Where a breaker's contacts part, the arc would burn the plastic side walls. One liner on each wall shields them. Positions are from the centre of a 4.3 mm plastic post that stands on the wall and passes through the liner.

- A low rim on the wall encloses the liner. Its inner faces are 4.5 mm in front of the post, 12.8 mm below, 5.8 mm above and 11.8 mm behind.
- At the top rear the rim opens into an arm that ends 19.6 mm behind the post. The arm's lower edge rises from 0.5 mm below the post's centre to 3.9 mm above it.
- The copper and steel arc rails stand 2.0 mm off the wall.
- The liner must withstand repeated arcs without charring or conducting.
- The opposite wall has the same rim in mirror image.
- Two liners in each of three poles: 6,000,000 a year.

Anything organic here would char, and the char would conduct. So the liner is steatite, a cheap electrical ceramic, dry pressed and fired. That process wants a flat piece of one thickness, and a flat piece also serves both walls, since it can be turned over.

The thickness is 1.8 mm. This uses the 2.0 mm in front of the wall and leaves 0.2 mm, so the edges of the arc rails keep the liner in place without glue or clips.

The outline follows the rim with 0.3 mm of play all round, room for the spread in size after firing. It measures 23.5 x 18 mm overall, with the arm carrying the shield back along the rear rail. Corners are rounded by 0.6 mm, because sharp ones chip.

The hole for the post is 4.9 mm, again with 0.3 mm of play a side, so the plastic does not load the brittle ceramic.

The model, in build123d:

```python
"""Arc liner. x runs to the rear and y up; the post's centre is at HORN_POST, not at the origin."""

from build123d import *

HORN_POST, HORN_POST_D = (-23.3, 0.5), 4.3
LINER = [(-27.5, -12), (-11.8, -12), (-11.8, 0.2), (-4, 4.6), (-4, 6), (-27.5, 6)]
LINER_T = 1.8
LINER_PLAY = 0.3


def outline(*points):
    """A polygon; a third number rounds that corner."""
    with BuildSketch() as shape:
        with BuildLine():
            Polyline([tuple(p)[:2] for p in points], close=True)
        make_face()
        for x, y, *radius in points:
            if any(radius):
                fillet(shape.vertices().sort_by_distance((x, y, 0))[0], radius[0])
    return shape.sketch


with BuildPart() as liner:
    with BuildSketch():
        add(outline(*[(x, y, 0.6) for x, y in LINER]))
        with Locations(HORN_POST):
            Circle(HORN_POST_D / 2 + LINER_PLAY, mode=Mode.SUBTRACT)
    extrude(amount=LINER_T / 2, both=True)

result = liner.part
```
